In a robot's deck lift, a lead screw's nut pushes this block along a rail, and the block pushes a forked link. I need 8,000 a year.

Datum is the screw's axis at the block's middle. The rail carriage's top is 16 mm below it, with M4 threads at ±22.5 across and ±10 along. The nut's body is 24 mm in diameter and 30 long. Its flange lies on one end face with two M4 screws, at 15 across and 9 up, and diagonally opposite. The link swings on two shoulder screws whose axis crosses the datum: 8 mm shoulder 12 long, M6 thread 8 long. The link's bush faces stand at ±27.4.

The worst push is 5 kN, half on each side. Keep below 50 mm above the axis.

All faces are flat and square, so I saw the block from aluminium 7075-T6 flat bar, mill its faces to size, and then bore and drill it. It is 54 mm wide, which leaves 0.4 mm of play to each bush, 36 high and 30 long, the same as the nut's body.

Each shoulder screw carries 2.5 kN outside the block. If it stood on its thread, the thread's root would take the bending. So the shoulder sits 6 mm deep in a bored 8 mm seat, with an average pressure of 52 MPa. But the push acts 6 mm from the seat's middle, and these 15 N·m add 15,000 × 6 / (8 × 6²) = 313 MPa at the seat's mouth. That makes 365 MPa, a third more than the 275 MPa at which the cheaper 6061-T6 yields. So the bar is 7075-T6, which yields at about 500 MPa. Behind the seat 9 mm of M6 thread run to the nut's bore, and the 8 mm screw ends 1 mm short of the nut.

Four 4.5 mm holes pass from top to bottom, so the carriage's screws are reached from above. The nut's two screws have blind M4 threads.

CAD program (build123d, mm):

```python
"""Slider, from aluminium 7075-T6: the link's push presses the mouths of its pin seats with 365 MPa."""

from functools import cache
from build123d import *

TOP_Z = 144
BED_Z = TOP_Z - 0.5
LIFT_Z = BED_Z + 32
LINK_PIN = 8
SLIDER_W = 54
SLIDER_L = 30
PIN_SEAT = 6  # each link's shoulder screw stands so deep in a bored seat, which takes its bending
SIDES = (1, -1)
X = Vector(1, 0, 0)
Y = Vector(0, 1, 0)
CUT = Mode.SUBTRACT
CLEAR = {3: 3.4, 4: 4.5, 5: 5.5, 6: 6.6, 8: 9}
PITCH = {3: 0.5, 4: 0.7, 5: 0.8, 6: 1, 8: 1.25, 12: 1.75}


def grid(x, y):
    """The four points (+-x, +-y)."""
    return [(sx * x, sy * y) for sx in SIDES for sy in SIDES]


def block(x0, x1, y0, y1, z0, z1, mode=Mode.ADD):
    with Locations(((x0 + x1) / 2, (y0 + y1) / 2, (z0 + z1) / 2)):
        Box(abs(x1 - x0), abs(y1 - y0), abs(z1 - z0), mode=mode)


def rounds(d, points, start, end, plane=Plane.XY, mode=Mode.ADD, d_end=None):
    """Cylinders, or cones that end at d_end, on points of a plane and between two of its offsets."""
    places = [Plane(plane.from_local_coords((*p, start)), z_dir=plane.z_dir * (end - start)) for p in points]
    add([Solid.make_cone(d / 2, d_end / 2, abs(end - start), at) if d_end else Solid.make_cylinder(d / 2, abs(end - start), at) for at in places], mode=mode)


def holes(d, points, start, end, plane=Plane.XY, d_end=None):
    rounds(d, points, start, end, plane, CUT, d_end)


def tapped(m, points, start, end, plane=Plane.XY):
    """Blind threads from start to end, with the core hole three pitches deeper."""
    way, core = (1 if end > start else -1), round(m - PITCH[m] + 0.01, 1)
    floor = end + way * 3 * PITCH[m]
    holes(m, points, start, end, plane)
    holes(core, points, end, floor, plane)
    holes(core, points, floor, floor + way * 0.3 * core, plane, 0.01)


FRONT = Plane(origin=(0, 0, 0), x_dir=X, z_dir=-Y)  # sketch in x and z; offsets run toward -y
SIDE = Plane.YZ  # sketch in y and z; offsets run toward +x
CARRIAGE_Z = BED_Z - LIFT_Z + 16
SLIDER_TOP = 20
CARRIAGE_HOLES, NUT_HOLES = grid(22.5, 10), [(side * 15, side * 9) for side in SIDES]  # wide miniature carriage, size 15: 45 x 20
NUT_D = 24


def pin_seats(half):
    for side in SIDES:
        holes(LINK_PIN, [(0, 0)], side * half, side * (half - PIN_SEAT), SIDE)


@cache
def make_slider():
    with BuildPart() as part:
        block(-SLIDER_W / 2, SLIDER_W / 2, -SLIDER_L / 2, SLIDER_L / 2, CARRIAGE_Z, SLIDER_TOP)
        holes(NUT_D, [(0, 0)], -SLIDER_L, SLIDER_L, FRONT)
        holes(NUT_D + 1, [(0, 0)], SLIDER_L / 2, SLIDER_L / 2 - 0.5, FRONT, NUT_D)
        holes(6, [(0, 0)], -SLIDER_W, SLIDER_W, SIDE)
        pin_seats(SLIDER_W / 2)
        holes(CLEAR[4], CARRIAGE_HOLES, CARRIAGE_Z, SLIDER_TOP)
        tapped(4, NUT_HOLES, SLIDER_L / 2, SLIDER_L / 2 - 8, FRONT)
    return part.part


result = make_slider()
```
